In the arm hinge of a spraying drone, an M6 bolt and spring washers press a moving eye between two friction washers with 2.5 kN. That force has to get past the upper cheek of the fixed fork without bending it. Please design the piece that passes it on.

Heights are from the arm's axis. The upper friction washer's top is at 11.5 mm; it is 14 mm across with a 6.4 mm hole. The cheek reaches from 12.1 to 18 mm and has an 11 mm bore round the bolt. Above it lies a conical spring washer, 14 mm across, small end down, with a 6.4 mm hole.

The friction washers wear, and the force must follow them. The arm folds through 134 degrees by hand. The hinge is hosed down and meets farm chemicals. Quantity: 2,000 a year.

The piece must slide in the cheek, so it is a plain bush. It is turned from 303 stainless bar, which resists the washing and cuts freely, then parted off and faced to length.

The outside is 10.95 mm, for 0.05 mm of play in the 11 mm bore. The hole is 6.1 mm for the bolt.

Length matters most. At 7 mm the bush reaches from the washer at 11.5 mm to 18.5 mm, which is 0.5 mm above the cheek. The spring therefore rests on the bush and not on the fork, and the bush can sink as the washers wear.

A 0.3 mm chamfer at the lower end helps it into the bore. The end face meets the friction washer over 52 mm², so it presses on it with 2500 / 52 = 48 MPa.

The part in CadQuery (millimetres):

```python
"""Fold bush. Slides in the upper cheek, so that the bolt presses the eye between its washers and doesn't bend the fork.

Its lower end is at z = 0, which is 11.5 mm above the arm's axis; z points up, along the bolt.
"""

import cadquery as cq

SLIDER_D = 11
SLIDER_L = 7
PIN_HOLE = 6.1

SLIDER_R = SLIDER_D / 2 - 0.025

result = (
    cq.Workplane("XY")
    .circle(SLIDER_R)
    .circle(PIN_HOLE / 2)
    .extrude(SLIDER_L)
    .faces("<Z")
    .edges(cq.selectors.RadiusNthSelector(-1))
    .chamfer(0.3)
)
```
